Turned by a key, this piece blocks the release slider of a server's front cover, or clears it after a quarter turn. It sits on the lock plug's tail, a 5 mm square with 0.8 mm corner radii and 1.3 mm long, under a 7 mm washer and an M3 screw. Measured from the plug's axis, the slider's lug has a flat face 10 mm wide at 15.2 mm; when released, the lug moves in to 10.2 mm. Locked, the piece must stop a 100 N push aimed at the axis within about 0.2 mm. The yearly need is 20,000.

The push runs straight toward the axis, so a flat steel arm works in compression and puts no torque on the lock. DC01 strip is pierced and blanked in one stroke, then tumbled and zinc plated.

The arm reaches 15 mm, which leaves 0.2 mm to the lug. Its corners are rounded to 5 mm. Square corners on an 11 mm arm would swing out to 16 mm and strike the lug.

Turned away, the arm takes up only 5.5 mm on the lug's side of the axis, so the released lug passes 4.7 mm clear.

The 1.52 mm thickness is more than the tail's length, so the washer clamps the cam and not the tail. The 5.1 mm square hole leaves 2.9 mm of metal on each side. The push goes straight into the near face of the tail, where 100 N on 3.4 x 1.3 mm gives about 23 MPa.

CAD program (FreeCAD, mm):

```python
"""Cam."""

import FreeCAD as App
import Part
from FreeCAD import Vector

SQUARE = 5
SQUARE_R = 0.8
CAM_T = 1.52
CAM_W = 11
CAM_R = 5
CAM_REACH = 15
CAM_HOLE = SQUARE + 0.1


def upright_edges(shape):
    return [e for e in shape.Edges if e.BoundBox.ZLength > CAM_T / 2]


square_hole = Part.makeBox(
    CAM_HOLE, CAM_HOLE, CAM_T, Vector(-CAM_HOLE / 2, -CAM_HOLE / 2, 0)
)
square_hole = square_hole.makeFillet(SQUARE_R, upright_edges(square_hole))

# Locked, its tip stands in the way of the slider's lug
cam = Part.makeBox(
    CAM_REACH + CAM_W / 2, CAM_W, CAM_T, Vector(-CAM_W / 2, -CAM_W / 2, 0)
)
cam = cam.makeFillet(CAM_R, upright_edges(cam))
cam = cam.cut(square_hole)

result = cam
Part.show(result)
```
